The finger lever of a single-pole circuit breaker. Positions in mm from its pivot, at OFF: x toward the line terminal, z out of the front, y along the pivot from the case's middle.

- It turns 80° on a 2 mm pin, from 40° left of z (OFF) to 40° right. Case faces from (±5.7, 3.1) to (±6, 3.5) stop it.
- The case leaves 10.6 along the pin. Outside that stand cheeks of radius 7.4.
- A 1.6 mm wire link enters at x 5, z −0.1, up to y −0.5, and loads it with 30 N.
- A return spring, 5.1 inside and 6.1 outside, lies round the pivot at y 1 to 5. Its inner leg, at z −2.8 from x −3.8 to 0, turns the handle with up to 11 N mm; its outer leg, at y 4.7 and ending at (2.3, −8.2), stands still.
- One finger throws it with under 20 N.
- A 1 mm wire through the case at (0, 5.3) locks it at ON or OFF.
- A tie bar couples neighbours, through 1.4 mm holes.
- It insulates. 2 million a year.

The handle has to move a 30 N link with one finger, lock at both ends and insulate. I mould it in flame-retardant PA6-GF30, with every hole and recess along the pivot, so two mould halves form them.

The link's hole fixes the crank at 5 mm. With the grip centred 10 mm out, the finger needs at most (30 x 5 + 11)/10 = 16 N before friction. The tie-bar hole runs through that centre.

The grip is 12.6 mm wide, so it reaches over the case's cheeks. Its underside is cut at radius 7.7 mm, which clears them by 0.3 mm.

The drum is 12 mm across and 10.2 mm wide. It is hollowed from both sides down to a 1.2 mm web, which avoids a thick lump of plastic. One hollow holds the spring, and a shallow sector in that face lets the standing leg sweep past. Two rim grooves, 1.6 mm wide and 80° apart, line up with the sealing hole at OFF and at ON.

CAD program (FreeCAD, mm):

```python
"""Handle."""

import math

import FreeCAD as App
import Part
from FreeCAD import Vector

DRAFT = 0.5
SIDE = 8.9
BORE = 2.15
SWING, DRUM_R, DRUM_HALF, CHEEK_R, GRIP_AT, GRIP_R, GRIP_HALF, LOCK_AT = 80, 6, 5.1, 7.4, 10, 2.5, 6.3, 5.3
CRANK = 5
LINK_D = 1.6
GUIDE, PAST_CENTRE = -63, 18  # the toggle's line, and how far the handle passes it at ON
HANDLE_SPRING = (0.45, 2.8, 4.7, 215, 2465, 8, 3.8, 110)

ORIGIN, AXIS = Vector(0, 0, 0), Vector(0, 1, 0)


def polar(r, angle, start=(0, 0)):
    return start[0] + r * math.cos(math.radians(angle)), start[1] + r * math.sin(math.radians(angle))


CRANK_ANGLE = GUIDE - PAST_CENTRE + SWING


def xyz(point, y=0):
    return Vector(point[0], y, point[1])


def narrowing(y0, y1, angle):
    return abs(y1 - y0) * math.tan(math.radians(angle))


def rect(x0, z0, x1, z1):
    return [(x0, z0), (x1, z0), (x1, z1), (x0, z1)]


def disc(at, d, y0, y1, angle=DRAFT):
    """A round pad from y0 to y1, narrowing by the mould's draft."""
    base, direction, height = xyz(at, y0), Vector(0, y1 - y0, 0), abs(y1 - y0)
    if not angle:
        return Part.makeCylinder(d / 2, height, base, direction)
    return Part.makeCone(d / 2, d / 2 - narrowing(y0, y1, angle), height, base, direction)


def flat_sided(near, far):
    """A solid between two outlines, with a plane through each pair of edges."""
    sides = [list(side) for side in zip(near, near[1:] + near[:1], far[1:] + far[:1], far)]
    faces = [Part.Face(Part.makePolygon(w + w[:1])) for w in [near, far] + sides]
    return Part.makeSolid(Part.makeShell(faces))


def pad(points, y0, y1, angle=DRAFT):
    """Extrudes a counter-clockwise outline from y0 to y1, narrowing by the mould's draft."""
    near = [xyz(p, y0) for p in points]
    far = []
    for a, b, c in zip(near[-1:] + near[:-1], near, near[1:] + near[:1]):
        u, v = (b - a).normalize(), (c - b).normalize()
        inwards = Vector(-u.z - v.z, 0, u.x + v.x) * (narrowing(y0, y1, angle) / (1 + u.dot(v)))
        far.append(b + inwards + Vector(0, y1 - y0, 0))
    return flat_sided(near, far)


def groove(angle, y1):
    """A groove into the drum's rim, from y = 0 to y1, widening by the mould's draft."""
    inner, outer = polar(LOCK_AT, angle), polar(LOCK_AT + 1.2, angle)
    corners = ((inner, 90), (inner, -90), (outer, -90), (outer, 90))
    near = [xyz(polar(0.8, angle + turn, at)) for at, turn in corners]
    far = [xyz(polar(0.8 + narrowing(0, y1, DRAFT), angle + turn, at), y1) for at, turn in corners]
    end = Part.Face(Part.makePolygon([xyz(inner), near[0], far[0], xyz(inner, y1), xyz(inner)]))
    return flat_sided(near, far).fuse(end.revolve(xyz(inner), -AXIS, 180))


def leg_points(spring):
    """Tip of the fixed leg, start and end of the coils, and tip of the moving leg of a torsion spring."""
    _, r, _, angle, wound, fixed, moving, _ = spring
    start, end = polar(r, angle), polar(r, angle - wound)
    return polar(fixed, angle + 90, start), start, end, polar(moving, angle - wound - 90, end)


lean = 90 + SWING / 2
crank = polar(CRANK, CRANK_ANGLE)

# one half of the lever and its grip, drawn upright
lever = disc((0, 0), 2 * DRUM_R, 0, DRUM_HALF)
lever = lever.fuse(pad([(-2.35, 4), (2.35, 4), (2.35, 7), (2, GRIP_AT), (-2, GRIP_AT), (-2.35, 7)], 0, DRUM_HALF))
lever = lever.cut([groove(90 + s * SWING / 2, DRUM_HALF) for s in (-1, 1)])  # grooves for the sealing wire

grip = disc((0, GRIP_AT), 2 * GRIP_R, 0, GRIP_HALF)
grip = grip.cut([disc(polar(GRIP_R + 0.15, 24 + 22 * i, (0, GRIP_AT)), 0.8, 0, GRIP_HALF, -DRAFT) for i in range(7)])
grip = grip.fuse(pad(rect(-2.3, 7, 2.3, GRIP_AT - 0.6), 0, GRIP_HALF))
cheeks = disc((0, 0), 2 * (CHEEK_R + 0.3), 0, GRIP_HALF, -DRAFT)
grip = grip.cut(cheeks.rotated(ORIGIN, AXIS, 180))  # keeps the cone's seam off the grip

profile = [(0, -GRIP_HALF), (2.3, -GRIP_HALF), (4.2, -4.4), (4.2, 4.4), (2.3, GRIP_HALF), (0, GRIP_HALF)]
middle = GRIP_AT - 0.6
ends = Part.Face(Part.makePolygon([Vector(0, y, middle - r) for r, y in profile + profile[:1]]))
grip = grip.common(ends.revolve(Vector(0, 0, middle), AXIS, 360))

half = grip.fuse(lever).removeSplitter()
half = half.cut(disc((0, 5.7), 2.4, DRUM_HALF, 0.5))

handle = half.fuse(half.mirror(ORIGIN, AXIS)).rotated(ORIGIN, -AXIS, SWING / 2)
handle = handle.fuse(disc(crank, 3.8, 0, -DRUM_HALF)).removeSplitter()  # the crank's lug

hollow = disc((0, 0), 8.4, -DRUM_HALF, -0.3).cut([
    disc((0, 0), 4.2, -DRUM_HALF, -0.3, -DRAFT),
    disc(crank, 4, -DRUM_HALF, -0.3, -DRAFT),
    pad(rect(-5, 1.5, 5, 5), -DRUM_HALF, -0.3, -DRAFT).rotated(ORIGIN, -AXIS, SWING / 2),
])
handle = handle.cut(hollow)

# for the spring and its moving leg
_, _, root, tip = leg_points(HANDLE_SPRING)
nest = disc((0, 0), 6.8, DRUM_HALF, 0.9).rotated(ORIGIN, AXIS, 45)  # the cone's seam falls in the leg's slot
nest = nest.fuse(pad(rect(tip[0] - 0.4, tip[1] - HANDLE_SPRING[0] / 2 - 0.02, root[0], tip[1] + 0.9), DRUM_HALF, 0.9))
nest = nest.cut(disc((0, 0), 4.2, DRUM_HALF, 0.9, -DRAFT))
handle = handle.cut(nest)

sweep = [polar(3, 235), polar(9, 250), polar(12, 305), polar(9, 5), polar(3, 5), polar(3, 330), polar(3, 280)]
handle = handle.cut(pad(sweep, DRUM_HALF, 4.2))  # the fixed leg sweeps here
handle = handle.cut(disc(crank, LINK_D + 0.15, -DRUM_HALF, -0.3, 0))
handle = handle.cut(disc((0, 0), BORE, -SIDE, SIDE, 0))
handle = handle.cut(disc(polar(GRIP_AT, lean), 1.4, -SIDE, SIDE, 0))  # for the tie bar of several poles

result = handle.removeSplitter()
Part.show(result)
```
